- Closes the opening through which fitters reach the joint screws and leads in a robot's shoulder.
- The shoulder is a cast tube, about 140 across, that turns a right angle. A slanted plane cuts off its rounded outer corner; this part restores that outer shape, some 61 high.
- Datum: the cut face, from the point nearest to where the two joint axes cross; x runs down the slope toward the base.
- The opening reaches from x = -79 to 110, and about 70 to each side.
- Four M3 threads in the casting, square to the face and 7.5 deep from it, for cap screws 10 long: x = 90, y = ±27; x = -5, y = ±64.5. Round each is a pocket 5.8 across and 0.8 deep.
- A 1 mm foam gasket lies between, and should end up 0.7 thick.
- Knocks, hands and coolant; no joint load. Leads pass underneath.
- Opened at every repair. 300 a year.

This is a light, curved shell with no joint load, taken off often. PC-ABS takes knocks and paint, and moulding gives the double curve with its bosses in one shot.

The wall is 3 mm and follows the outer skin. Screw recesses and bosses all run square to the joint face, so the mould opens in that direction with no slides; they have 1° of draft. The recesses are 6.2 across and sink all four heads below the skin, where no sleeve can catch. The two at x = 90 set the depth: at the head's lower edge the skin is only 5.4 above the joint face. From a seat at 2.2 the 3 high head ends at 5.2; from one at 2.8 it would stand out by 0.4. The screw ends 7.1 below the cut face, still within its thread.

Each screw passes through a peg, 5.4 across and 1.5 long. The peg stands on the floor of the casting's 0.8 deep pocket and holds the joint face 0.7 off the casting. So the gasket is squeezed by the right amount, and the screw's force goes through solid plastic. That holds only for a gently drawn screw: 0.2 N m, beyond any drag in the thread, pulls with some 330 N and presses the peg's 13.8 mm2 with 24 MPa. The 1.2 N m usual for a steel M3 would give 145 MPa and crush the peg, since PC-ABS yields at about 55. The pegs also locate the cover, with 0.2 mm of play all round.

The head's seat lies 2.2 above the joint face.

The model, in build123d:

```python
"""Shoulder cover. Its joint face lies on z = 0, which is 0.7 above the brief's datum, the cut face; x and y are the brief's."""

import math
from dataclasses import dataclass
from functools import cache
from build123d import *

SHOULDER_Z = 248
SEAT = {1: 114, 2: 54, 3: 46, 4: 145, 5: 42, 6: 106}  # where each unit's flange sits in its link, along its axis
CLEAR = {2: 2.4, 2.5: 2.9, 3: 3.4, 4: 4.5, 5: 5.5, 8: 9}
HEEL_LEDGE = 0.6
SHOULDER = ((90, 70, 90, -70, 70, 0.5), (84, 70, 73, -70, 70, 0.5), (76, 70, 40, -72, 71, 0.5), (71, 70.5, 0, -74, 71, 0.5), (69, 71.5, -36, -64, 71, 0.57),
            (68.3, 73, -63, -37, 71, 0.57), (68, 74.5, -71, 0, 70, 0.5), (68, 76, -69, 38, 69, 0.5), (68, 77.3, -68, 64, 68, 0.5), (68, 78, -68, 78, 68, 0.5))
UPPER_ARM = ((68, 79, -68, 79, 68, 0.5), (68, 80, -68, 96, 68, 0.5), (68, 81, -71, 136, 70, 0.5), (69, 82.5, -56, 180, 69, 0.57), (73, 84, -6, 198, 64, 0.55),
             (90, 84, 60, 190, 57, 0.5), (140, 81, 135, 182, 53, 0.5), (205, 80, 205, 180, 52, 0.5), (265, 79, 270, 183, 52, 0.5), (320, 77, 345, 188, 53, 0.5),
             (342, 72, 410, 191, 56, 0.55), (349, 67, 453, 170, 58, 0.57), (350, 64, 463, 120, 56, 0.5), (350, 61.5, 460, 77, 55, 0.5), (350, 60, 460, 60, 55, 0.5))
COVER_WALL = 3
COVER_SCREW = 3
COVER_SEAT = 2.2  # sinks the heads at x = 90, where the skin is lowest
COVER_RECESS = 6.2
COVER_BOSS = 9.8
COVER_DRAFT = 1
PEG_D = 5.4
PEG_H = 1.5
GASKET_GAP = 0.7


@dataclass(frozen=True)
class Mouth:
    """Where a link holds a joint unit, or bolts to its output."""
    joint: int
    holds: bool
    origin: tuple  # the unit's frame in the link
    z_dir: tuple
    x_dir: tuple
    rim: float  # z of the link's end
    outside: float  # diameter there
    bore: float  # round the gear
    gap: float = 0  # to the next link, where the rim carries a lip ring

    @property
    def plane(self):
        return Plane(self.origin, x_dir=self.x_dir, z_dir=self.z_dir)

    @property
    def seal_seat(self):
        return self.bore + 2 * HEEL_LEDGE


@dataclass(frozen=True)
class Cap:
    """A cover with its gasket: all of the skin beyond a plane whose normal lies at this angle to X, with its middle and its screws in that plane."""
    angle: float
    offset: float
    middle: float
    screws: tuple
    land: float = 0  # height of an upright edge round the rim

    @property
    def plane(self):
        normal = Vector(1, 0, 0).rotate(Axis.Z, self.angle)
        return Plane(normal * self.offset, x_dir=normal.rotate(Axis.Z, 90), z_dir=normal)

    @property
    def cover_plane(self):
        return self.plane.offset(GASKET_GAP)


@dataclass(frozen=True)
class Link:
    rows: tuple
    wall: float
    mouths: tuple
    caps: tuple
    overrun: float = 2  # by how much the wall across a mouth is wider than the mouth


def pairs(*places):
    return tuple((along, side * across) for along, across in places for side in (1, -1) if across or side > 0)


Y = (0, 1, 0)
MINUS_X = (-1, 0, 0)
MINUS_Z = (0, 0, -1)
SHOULDER_LINK = Link(SHOULDER, 4.5, (Mouth(1, False, (SHOULDER_Z - SEAT[1], 0, 0), MINUS_X, Y, SHOULDER_Z - SEAT[1] - SHOULDER[0][0], 140, 124),
                                     Mouth(2, True, (0, SEAT[2], 0), Y, MINUS_X, SHOULDER[-1][1] - SEAT[2], 136, 122, UPPER_ARM[0][1] - SHOULDER[-1][1])),
                     (Cap(235, 8, 16, pairs((90, 27), (-5, 64.5))),), overrun=50)


def discs(places, diameter, z, plane=Plane.XY):
    with BuildSketch(plane.offset(z)) as pattern:
        with Locations(*places):
            Circle(diameter / 2)
    return pattern.sketch


def blend(rows, count):
    """Rows at even steps along the cubic B-spline that has the given ones as its control rows."""
    spans = len(rows) - 3
    knots = [0] * 3 + list(range(spans + 1)) + [spans] * 3
    out = []
    for i in range(count):
        t = spans * i / (count - 1)
        k = min(int(t), spans - 1)
        near = list(rows[k:k + 4])
        for r in (1, 2, 3):
            for j in range(3, r - 1, -1):
                share = (t - knots[k + j]) / (knots[k + j + 4 - r] - knots[k + j])
                near[j] = [p + share * (q - p) for p, q in zip(near[j - 1], near[j])]
        out.append(near[3])
    return out


def stations(rows, wall=0):
    """Inner point, outer point, half thickness and thickest place of each section, set in by the wall."""
    rows = blend(rows, 3 * (len(rows) - 3) + 1)
    out = []
    for k, row in enumerate(rows):
        before, after = rows[max(k - 1, 0)], rows[min(k + 1, len(rows) - 1)]
        inner, outer = Vector(*row[:2]), Vector(*row[2:4])
        across = (outer - inner).normalized()
        slant = [max(across.cross((Vector(*after[i:i + 2]) - Vector(*before[i:i + 2])).normalized()).length, 0.6) for i in (0, 2)]
        out.append((inner + across * wall / slant[0], outer - across * wall / slant[1], row[4] - wall, row[5]))
    return out


def arch(inner, outer, half, thickest):
    """The upper half of a section: an ellipse that leans toward its thickest place."""
    centre, reach, lean, step = (inner + outer) / 2, (inner - outer) / 2, 1 - 2 * thickest, math.pi / 8
    points = [centre + reach * (math.cos(k * step) + lean * math.sin(k * step) ** 2) + Vector(0, 0, half * math.sin(k * step)) for k in range(9)]
    return Edge.make_spline(points, [(0, 0, half * step), (0, 0, -half * step)], parameters=list(range(9)), scale=False)


def lofted(sections):
    """The solid through these sections, symmetric about XY."""
    arches = [arch(*s) for s in sections]
    top = Shell.make_loft([Wire([a]) for a in arches]).face()
    ends = [Face(Wire([a, a.mirror(Plane.XY)])) for a in (arches[0], arches[-1])]
    return Solid(Shell([top, top.mirror(Plane.XY), *ends]))


@cache
def skin(rows, wall=0):
    return lofted(stations(rows, wall))


def lugs(cap, width, plane):
    """A lug round each cover screw, with a web out to the wall."""
    with BuildSketch(plane) as pattern:
        for place in map(Vector, cap.screws):
            out = (place - Vector(cap.middle, 0)).normalized() * width
            SlotCenterPoint(place + out, place, width)
    return pattern.sketch


def beyond(cap, plane):
    with BuildPart() as block:
        with BuildSketch(plane):
            with Locations((cap.middle, 0)):
                Rectangle(300, 200)
        extrude(amount=100)
    return block.part


def cover_dome(link, cap):
    """A corner of the skin, standing on its joint face, with a recess for each screw."""
    with BuildPart() as dome:
        add(cap.cover_plane.to_local_coords(skin(link.rows)))
        add(beyond(cap, Plane.XY.offset(cap.land)), mode=Mode.INTERSECT)
        if cap.land:
            extrude(dome.faces().filter_by(Plane.XY), cap.land, dir=MINUS_Z)
        extrude(discs(cap.screws, COVER_RECESS, COVER_SEAT), 60, taper=-COVER_DRAFT, mode=Mode.SUBTRACT)
    return dome.part


def cover_room(link, cap):
    """The hollow under it, which leaves a boss round each recess"""
    with BuildPart() as room:
        add(cap.cover_plane.to_local_coords(skin(link.rows, COVER_WALL)))
        add(beyond(cap, Plane.XY.offset(-1)), mode=Mode.INTERSECT)
        extrude(lugs(cap, COVER_BOSS, Plane.XY.offset(-2)), 60, taper=-COVER_DRAFT, mode=Mode.SUBTRACT)
    return room.part


@cache
def make_cover(link, number):
    """A peg round each screw locates it on the casting, and takes the screw's pull."""
    cap = link.caps[number]
    with BuildPart() as cover:
        add(cover_dome(link, cap))
        add(cover_room(link, cap), mode=Mode.SUBTRACT)
        extrude(discs(cap.screws, PEG_D, 0), -PEG_H)
        extrude(discs(cap.screws, CLEAR[COVER_SCREW], COVER_SEAT), -COVER_SEAT - PEG_H, mode=Mode.SUBTRACT)
    return cover.part


result = make_cover(SHOULDER_LINK, 0)
```
